Rear body of a 10 W outdoor LED lamp, 100,000 a year. Millimetres; x right, y up, beam +z.

- Front frame: closes on z = −9, M3 screws at (±40, ±34.7). The body also pilots it, by its screw bosses, 6.5 wide at the joint, and by ribs at y = ±18 inside its left and right walls, 1.7 thick there. Inside it lie a glass seal, 88.4 × 62.4 outside, and a reflector flange, 82 × 56 × 0.4.
- LED board: x −31 to 36, y −14 to 24.5, without the corner left of x = −16 and above y = 6; gives 7.5 W to a seat at z = −20.5; M3 screws at (±26, 0).
- Bracket: arms 91 apart inside, M4 bolts at y −10.5, z −25, tightened to 2 N·m.
- Cable elbow: M16 × 1.5 at (−26.5, 16.5), 19.5 washer seating at z = −29, pressed by a lock nut 22 across flats; 60 N pull.
- Plastic sensor box: 2.2 wall seating at z = −23.5, M3 screws at (±9, −20), over a 27 × 10 × 1.5 grommet to be squeezed to 1.2, with a 7.6 plug for wires. The box's neck is 34 wide, centred on x = 0, and reaches up to y = −12.
- Earth: own M3 screw at (−26, −20).

Rain; skin below 75 °C in 35 °C air.

The body must carry heat, pivots and three sealed joints, so it is one die casting in A380 aluminium with 2 mm walls, powder coated except on threads and contact faces. At this volume the die and its two slides for the lug faces pay.

Eleven fins, 2.2 mm thick at the root and 7.5 mm high, stand on the back. Some are shortened to clear the elbow's nut and the sensor's neck.

The lugs are 7 mm thick, for M4 threads. The elbow's boss gives 8.5 mm of M16 thread and a seat about 20.9 mm across for its washer.

At the sensor, a pocket 1.2 mm deep sets the grommet's squeeze. Two collars pass through the plastic wall, so the screws tighten on metal. All M3 holes tapped in the casting are blind, which keeps water out.

On the front flange, ribs 2.5 mm high fence the glass seal with 0.3 mm play, and a 0.4 mm recess takes the reflector's flange flush.

The part in CadQuery (millimetres):

```python
"""Housing."""

import math
import cadquery as cq

WALL = 2
DRAFT_OUT = 2
DRAFT_IN = 3
M3_CLEAR = 3.4
BOSS_D = 6.4
HEAD_R = 10
JOINT_Z = -9
GLASS_W = 86
GLASS_H = 60
SEAL_RIM = 1.2
FRAME_SCREW_X, FRAME_SCREW_Y, FRAME_RIB_Y = 40, 34.7, 18
FRAME_SCREWS = [(sx * FRAME_SCREW_X, sy * FRAME_SCREW_Y) for sx in (-1, 1) for sy in (-1, 1)]
FENCE_H, FENCE_PLAY = 2.5, 0.3  # ribs on the housing's flange that place the seal and pilot the frame
FLANGE_W, FLANGE_H, FLANGE_T = 101, 77, 2.5
TRAY_W, TRAY_H, TRAY_R, FLOOR_Z = 79, 53, 5, -20.5
BACK_Z = FLOOR_Z - WALL
FIN_PITCH, FIN_T, FIN_Z, FIN_Y = 6.5, 2.2, -30, 23.5
PIVOT_Y, PIVOT_Z, LUG_X, LUG_T, LUG_R = -10.5, -25, 45.5, 7, 6
LUG_STEP_Z = -14
ENTRY, ENTRY_D, ENTRY_Z = (-26.5, 16.5), 21, -29  # boss for the elbow, M16 x 1.5
BOARD_SCREWS = [(-4 * FIN_PITCH, 0), (4 * FIN_PITCH, 0)]
EARTH, EARTH_Z = (-4 * FIN_PITCH, -20), -19
NECK_Y, NECK_Z, NECK_W, NECK_TOP, NECK_PAD_H = -20, -23.5, 34, -12, 15.6
NECK_SCREWS = [(-9, NECK_Y), (9, NECK_Y)]
LIMITER_D = 5.6
GROMMET_W = 27
GROMMET_H = 10
GROMMET_D = 7.6
TAP_BOARD = 6.3
TAP_EARTH = 7.6
TAP_NECK = 8
TAP_RUNOUT = 0.8
REFLECTOR_W, REFLECTOR_H, REFLECTOR_R, REFLECTOR_T = 82, 56, 6, 0.4
STEM_D = 16
RING_FITTED = 1.2
BOX_WALL = 2.2


def level(x, y, z0, z1):
    """A workplane at z0 that faces z1."""
    return cq.Workplane(cq.Plane((x, y, z0), (1, 0, 0), (0, 0, z1 - z0)))


def rounded(w, h, r):
    """The outline of a rounded rectangle."""
    return cq.Sketch().rect(w, h).vertices().fillet(r)


def slab(w, h, r, z0, z1, draft=0, at=(0, 0)):
    """A rounded rectangle that narrows by its draft from z0 to z1."""
    length = abs(z1 - z0)
    base = level(*at, z0, z1)
    if not draft:
        return base.placeSketch(rounded(w, h, r)).extrude(length)
    inset = length * math.tan(math.radians(draft))
    end = rounded(w - 2 * inset, h - 2 * inset, r - inset)
    return base.placeSketch(rounded(w, h, r), end.moved(cq.Location((0, 0, length)))).loft()


def posts(places, d, z0, z1, draft=0):
    """Round posts or holes that narrow by their draft from z0 to z1."""
    h = abs(z1 - z0)
    p = cq.Workplane()
    for x, y in places:
        base = level(x, y, z0, z1)
        if draft:
            cone = cq.Solid.makeCone(d / 2, d / 2 - h * math.tan(math.radians(draft)), h)
            p = p.union(cq.Workplane(obj=cone.moved(base.plane.location)))
        else:
            p = p.union(base.circle(d / 2).extrude(h))
    return p


def tapped(places, z, depth):
    """Blind M3 holes from z, along +z if depth is positive."""
    return posts(places, 3, z, z + depth).union(posts(places, 2.5, z, z + depth + math.copysign(TAP_RUNOUT, depth)))


def lug_pocket(sx):
    # It cores out the root of a lug
    return (
        slab(5.5, 7.5, 1.5, LUG_X + 0.5, LUG_X - 4, 5)
        .rotate((0, 0, 0), (0, 1, 0), sx * 90)
        .translate((0, PIVOT_Y, LUG_STEP_Z - 3.5))
    )


def roots(part, z):
    """The edges at which ribs and walls stand on the flat face at z."""
    face = part.faces("|Z").filter(lambda f: abs(f.Center().z - z) < 0.01).val()
    return part.newObject([edge for wire in face.innerWires() for edge in wire.Edges()])


def housing_casting():
    under = JOINT_Z - FLANGE_T
    room = (
        slab(TRAY_W, TRAY_H, TRAY_R, JOINT_Z, FLOOR_Z, DRAFT_IN)
        .faces("<Z").edges().fillet(1)
        .union(slab(REFLECTOR_W + 0.4, REFLECTOR_H + 0.4, REFLECTOR_R + 0.2, JOINT_Z, JOINT_Z - REFLECTOR_T))
        .cut(posts(NECK_SCREWS, BOSS_D + 0.4, FLOOR_Z, -15, DRAFT_IN))
        .cut(posts([EARTH], 7.4, FLOOR_Z, EARTH_Z, DRAFT_IN))
    )
    lug = (
        cq.Workplane("YZ", origin=(LUG_X - LUG_T - 1, PIVOT_Y, PIVOT_Z))
        .circle(LUG_R)
        .extrude(LUG_T + 1)
        .union(slab(20, 2 * LUG_R + 0.9, 0.8, under, PIVOT_Z, DRAFT_OUT, (LUG_X - 2, PIVOT_Y)))
        .intersect(slab(LUG_T + 6, 40, 1, under, PIVOT_Z - LUG_R - 1, DRAFT_OUT, (LUG_X - LUG_T / 2 + 2.5, PIVOT_Y)))
        .cut(slab(20, 40, 1, LUG_STEP_Z, -40, 0, (LUG_X + 10, PIVOT_Y)))
        .cut(slab(20, 40, 1, 0, -40, 0, (LUG_X + 10.8, PIVOT_Y)))
    )

    p = (
        slab(TRAY_W + 3.8, TRAY_H + 3.8, TRAY_R + WALL, under, BACK_Z, DRAFT_IN)
        .faces("<Z").edges().fillet(3)
        .union(slab(FLANGE_W, FLANGE_H, HEAD_R - 1.5, JOINT_Z, under, DRAFT_IN))
    )
    p = roots(p, under).fillet(1)
    for x in (k * FIN_PITCH for k in range(-5, 6)):  # cooling fins, clear of the sensor's neck and the lock nut
        low = NECK_TOP + 2 if abs(x) < NECK_W / 2 else -FIN_Y
        high = 2.5 if x < -FIN_PITCH else FIN_Y
        p = p.union(slab(FIN_T, high - low, 1, BACK_Z + 0.5, FIN_Z, DRAFT_OUT, (x, (high + low) / 2)))
    p = p.union(posts([*BOARD_SCREWS, EARTH], BOSS_D + 0.4, BACK_Z, FIN_Z, DRAFT_OUT))
    p = roots(p, BACK_Z).fillet(0.6)
    p = (
        p.union(lug)
        .union(lug.mirror("YZ"))
        .cut(lug_pocket(1))
        .cut(lug_pocket(-1))
        .union(posts([ENTRY], ENTRY_D + 0.6, FLOOR_Z + 2, ENTRY_Z, DRAFT_OUT))
        .union(slab(NECK_W - 1, NECK_PAD_H, 4, FLOOR_Z + 2, NECK_Z, DRAFT_OUT, (0, NECK_Y)))
        .cut(slab(GROMMET_W + 2, GROMMET_H + 2, 2.5, NECK_Z, NECK_Z + RING_FITTED, DRAFT_IN, (0, NECK_Y)))  # with room for the grommet to bulge
        .union(posts(NECK_SCREWS, LIMITER_D, NECK_Z + RING_FITTED, NECK_Z - BOX_WALL, DRAFT_OUT))
    )
    fence = SEAL_RIM + FENCE_PLAY + WALL / 2
    for side in (-1, 1):
        p = p.union(slab(2 * (FRAME_SCREW_X - BOSS_D / 2 - 0.4), WALL, 0.8, JOINT_Z, JOINT_Z + FENCE_H, DRAFT_IN, (0, side * (GLASS_H / 2 + fence))))
        p = p.union(slab(WALL, 2 * (FRAME_RIB_Y - 1.2), 0.8, JOINT_Z, JOINT_Z + FENCE_H, DRAFT_IN, (side * (GLASS_W / 2 + fence), 0)))
    p = roots(p, JOINT_Z).fillet(0.5)
    return (
        p.cut(room)
        .cut(posts([ENTRY], STEM_D - 2, ENTRY_Z, FLOOR_Z, 4))
        .cut(posts([(0, NECK_Y)], GROMMET_D - 0.1, NECK_Z + RING_FITTED, FLOOR_Z, 4))
    )


result = (
    housing_casting()
    .cut(posts(FRAME_SCREWS, M3_CLEAR, JOINT_Z, JOINT_Z - FLANGE_T))
    .cut(posts([ENTRY], STEM_D, FLOOR_Z + 1, ENTRY_Z))
    .cut(tapped(BOARD_SCREWS, FLOOR_Z, -TAP_BOARD))
    .cut(tapped([EARTH], EARTH_Z, -TAP_EARTH))
    .cut(tapped(NECK_SCREWS, NECK_Z - BOX_WALL, TAP_NECK))
)
for sx in (-1, 1):
    pivot = cq.Workplane("YZ", origin=(sx * (LUG_X - LUG_T / 2), PIVOT_Y, PIVOT_Z))
    result = result.cut(pivot.circle(2).extrude((LUG_T + 2) / 2, both=True))
```
